A plush toy's nose must not come off in a child's hand: EN 71-1 asks for 90 N. Your piece is what holds it from inside the head.

The nose has a plastic stem, 2.9 mm across, whose end will be formed into a head 4.6 mm across behind your piece. In front of your piece the stem thickens to a neck of 3.8 mm. The neck sits in a 4.2 mm hole of the head, which is 0.3 mm sheet steel, slightly hollow on the inside. The seam between the two head halves runs through the middle of that hole, so your piece must bear on both.

Below the hole a seam tab ends 8.5 mm from the nose's axis; stay clear of it. Nose and retainer are joined first, and the halves then close round the neck. 50,000 a year.

A plain disc does this: round, so that it needs no orientation, and blanked and pierced in one stroke from 0.61 mm DC01.

The hole is 3.0 mm. It passes the 2.9 mm stem, but neither the 3.8 mm neck nor the 4.6 mm head. At 11 mm across, the disc overlaps the hole in the head by 3.4 mm all round, on both halves, and stays 3 mm clear of the seam tab.

Because the sheet is hollow inside, the disc rests on its rim. Under 90 N each half of it carries 45 N over a lever of about 2.3 mm, or 103 N mm. Across the diameter, less the hole, 8 mm of width remains, so the stress is about 210 MPa. That is near the yield of this steel. The disc may dish a little, but it is far too wide to follow the nose through a 4.2 mm hole.

The model, in CadQuery:

```python
"""Nose washer. Lies behind both halves of the head, above the seam tab"""

import cadquery as cq

STEEL = 0.61
NOSE_WASHER = 11
STEM_D = 3

result = cq.Workplane("XY").circle(NOSE_WASHER / 2).circle(STEM_D / 2).extrude(STEEL)
```
